This frame joins a robot's two hip-turning servos to its chest. Datum: midway between the hip axes, on the servos' top faces; x sideways, y back, z up.

- Servo screws: M2 at x ±8 and ±32, y ±13.5, with nuts in the servos.
- Plugs come out upward at x ±22.8 to ±26.8, y ±9.6. Motor housings (x ±3.9 to ±22.2) rise 3 mm and pivot bosses (x ±38.5) 3.5 mm, all within y ±8.
- Two chest plates, 94 mm wide, lie against it at y -21 and y 11. Their lower edges are at z 6.5. M2 bolts at x ±31, z 9.5 enter from outside, and no spanner reaches the nuts.
- A gyro board rests at z 6.5, with 2.2 mm thread-forming screws at x 0, y -15 and y 5.
- A stalled hip puts 1.5 N m into its servo's four screws, about 31 N each.
- Staff dismantle it for repairs. 3,000 a year.

The chest plates fix two long walls 32 mm apart over their outsides, and the servos fix a floor. Together they make an open tray 12.5 mm high, moulded in PC-ABS with 2.2 mm walls and a 2.5 mm floor.

The floor cannot be whole, because plugs, motor housings and pivot bosses come up through it. It shrinks to a strip along each screw row, with a 7 mm bridge in the middle that helps carry the gyro's posts. The rear row, at y 13.5, lies outside the rear wall, so that strip runs out behind it to y 17. Notches in the wall's foot clear the rear plugs.

The chest bolts need nuts that hold themselves. Each drops from above into a slot 4.2 x 1.85 mm, which stops it turning and backs it against the entering screw. The slot's floor holds the nut at bolt height. The blocks under the slots are hollowed from below, to avoid thick plastic. Two slides form the long walls and their holes.

The part in CadQuery (millimetres):

```python
"""Waist frame. An open tray on the two yaw servos; the chest frames bolt to its long walls.
The origin lies 65.5 below the servos' top faces: take 65.5 from Z for the brief's heights."""

import math
import cadquery as cq

GRID = 8
M2_HOLE = 2.2
M2_NUT_FLATS = 4
PILOT = 1.7
SERVO_FACE = 16
FLANGE_ROW = 13.5
FLANGE_HOLES = [6.5 + GRID * k for k in range(4)]
HORN_FACE = 20.5
SOCKETS = [(5.05, -13.7), (-5.05, -13.7)]
WIDE_REACH = 29
PLATE_HALF = 19
HIP_X = 38.5
SHOULDER_X = 48.5
CHEST_Y = -5
YAW_Z = WIDE_REACH + HORN_FACE
WAIST_Z = YAW_Z + SERVO_FACE
PITCH_X = SHOULDER_X - HORN_FACE
CHEST_HALF = PITCH_X + PLATE_HALF
CHEST_LOW = 72
WAIST_TOP, WAIST_WALL, WAIST_FLOOR, WAIST_HALF = 78, 2.2, 2.5, 36.5
WAIST_BOLT, NUT_SLOT, NUT_SLOT_WALL = (31, 75), (4.2, 1.85), 1.2
WAIST_SCREWS = [(s * (HIP_X - FLANGE_HOLES[k]), t * FLANGE_ROW) for s in (1, -1) for t in (1, -1) for k in (0, 3)]
GYRO_Z = 72
GYRO_HOLES = [(0, 10), (0, -10)]


def slope(degrees):
    return math.tan(math.radians(degrees))


def both_sides(points):
    """An outline from its right half."""
    return [*points, *[(-x, y) for x, y in reversed(points) if x]]


WAIST_FRONT, WAIST_BACK = CHEST_Y - SERVO_FACE, CHEST_Y + SERVO_FACE
WAIST_NUT_FLOOR = WAIST_BOLT[1] - M2_NUT_FLATS / math.sqrt(3) - 0.05


def waist_nut_slots(z, inward=0):
    """The middles of the four slots behind the long walls."""
    y = SERVO_FACE - WAIST_WALL + 0.08 - NUT_SLOT[1] / 2 - inward
    return cq.Workplane("XY", origin=(0, CHEST_Y, z)).rarray(2 * WAIST_BOLT[0], 2 * y, 2, 2)


front, back = WAIST_FRONT, WAIST_BACK
foot, strip = FLANGE_ROW + 3.5, FLANGE_ROW - 3.2

wall = both_sides([(WAIST_HALF, WAIST_Z), (WAIST_HALF + 0.1, CHEST_LOW), (CHEST_HALF, CHEST_LOW), (CHEST_HALF - 0.1, WAIST_TOP)])
waist = cq.Workplane("XZ", origin=(0, back, 0)).polyline(wall).close().extrude(back - front)

waist_room = (
    cq.Workplane("XY", origin=(0, CHEST_Y, WAIST_TOP))
    .rect(2 * (CHEST_HALF - WAIST_WALL), 2 * (SERVO_FACE - WAIST_WALL) + 0.1)
    .extrude(-(WAIST_TOP - WAIST_Z), taper=0.5)
)
waist = waist.cut(waist_room)

for y0, y1 in ((front, -strip), (back - WAIST_WALL, foot)):
    waist = waist.union(
        cq.Workplane("XY", origin=(0, (y0 + y1) / 2, WAIST_Z))
        .box(2 * WAIST_HALF, y1 - y0, WAIST_FLOOR, centered=(True, True, False))
    )
waist = waist.union(
    cq.Workplane("XY", origin=(0, CHEST_Y, WAIST_Z))
    .box(7, back - front - 2, WAIST_FLOOR, centered=(True, True, False))
)

post_height = GYRO_Z - WAIST_Z - WAIST_FLOOR
post = cq.Solid.makeCone(5.4 / 2, 5.4 / 2 - post_height * slope(1), post_height)
gyro_posts = (
    cq.Workplane("XY", origin=(0, CHEST_Y, WAIST_Z + WAIST_FLOOR))
    .pushPoints(GYRO_HOLES)
    .eachpoint(lambda loc: post.moved(loc), True)
)
gyro_pilots = (
    cq.Workplane("XY", origin=(0, CHEST_Y, WAIST_Z))
    .pushPoints(GYRO_HOLES)
    .circle(PILOT / 2)
    .extrude(GYRO_Z - WAIST_Z)
)
waist = waist.union(gyro_posts).cut(gyro_pilots)

# each nut drops into a slot, which keeps it from turning and backs it against the entering screw
nut_blocks = (
    waist_nut_slots(WAIST_Z)
    .rect(NUT_SLOT[0] + 3, NUT_SLOT[1] + 2 * NUT_SLOT_WALL + 0.2)
    .extrude(WAIST_TOP - WAIST_Z - 0.5, taper=0.5)
)
nut_pockets = waist_nut_slots(WAIST_TOP).rect(*NUT_SLOT).extrude(-(WAIST_TOP - WAIST_NUT_FLOOR), taper=0.5)
screw_slots = (
    waist_nut_slots(WAIST_TOP, NUT_SLOT_WALL)
    .rect(M2_HOLE + 0.1, 3)
    .extrude(-(WAIST_TOP - WAIST_BOLT[1] + M2_HOLE / 2), taper=0.5)
)
waist = waist.union(nut_blocks).cut(nut_pockets).cut(screw_slots)

# They core out the blocks under the nuts.
waist_hollows = (
    waist_nut_slots(WAIST_Z, 0.15)
    .rect(*NUT_SLOT)
    .extrude(WAIST_NUT_FLOOR - 1.5 - WAIST_Z, taper=0.5)
)
waist = waist.cut(waist_hollows)

# For the yaw servos' rear plugs.
waist_notches = (
    cq.Workplane("XY", origin=(0, 0, WAIST_Z))
    .pushPoints([(s * (HIP_X + SOCKETS[0][1]), FLANGE_ROW - 4.4) for s in (1, -1)])
    .rect(4.8, 5)
    .extrude(4, taper=1)
)
waist = waist.cut(waist_notches)

screw_holes = (
    cq.Workplane("XY", origin=(0, 0, WAIST_Z))
    .pushPoints(WAIST_SCREWS)
    .circle(M2_HOLE / 2)
    .extrude(WAIST_FLOOR)
)
waist = waist.cut(screw_holes)

for y, way in ((front, -1), (back, 1)):
    waist = waist.cut(
        cq.Workplane("XZ", origin=(0, y, 0))
        .pushPoints([(s * WAIST_BOLT[0], WAIST_BOLT[1]) for s in (1, -1)])
        .circle(M2_HOLE / 2)
        .extrude(way * (WAIST_WALL + 0.1))
    )

result = waist
```
